A filter fan's flange is pulled against the outside of a cabinet door, and this part keeps dust and splashes (IP54) from passing between them.

Measured from the floor of the flange's groove:
- The groove is 5 mm wide. Its middle runs round a 307 mm square with corners of 6 mm radius.
- The groove's inner wall is 2 mm high, the outer one 3 mm, but lower for 10 mm near each corner.
- The door sheet comes to rest 3 to 3.8 mm above the floor, depending on its thickness.
- Sprung plastic tongues supply the closing force, so the part must yield easily.
- It stays squeezed for years at -15 to +55 °C.
- 20,000 a year.

The sheet can stop anywhere in a band of 0.8 mm, so the seal needs height to spare. At 5 mm free height it is squeezed by 40% at the closest stop and still by 24% at the farthest. Solid rubber squeezed that far would push back hard on plastic tongues; soft polyurethane foam gives way.

It is one closed ring, foamed in a mould, with no joint to leak. It is then bonded to the groove's floor.

The bead is 4 mm wide in the 5 mm groove, which leaves 0.5 mm on each side for it to bulge. Its top edges are rounded to 1.8 mm, so the sheet first meets a narrow crown and the force builds up gently. The underside stays flat for the adhesive.

The model, in CadQuery:

```python
"""Gasket."""

import cadquery as cq

GASKET, GASKET_W, GASKET_R, GASKET_H = 307, 4, 6, 5


def make_gasket():
    outer = (
        cq.Workplane("XY")
        .rect(GASKET + GASKET_W, GASKET + GASKET_W)
        .extrude(GASKET_H)
        .edges("|Z")
        .fillet(GASKET_R + GASKET_W / 2)
    )
    inner = (
        cq.Workplane("XY")
        .rect(GASKET - GASKET_W, GASKET - GASKET_W)
        .extrude(GASKET_H)
        .edges("|Z")
        .fillet(GASKET_R - GASKET_W / 2)
    )
    return outer.cut(inner).faces(">Z").edges().fillet(0.45 * GASKET_W)


result = make_gasket()
```
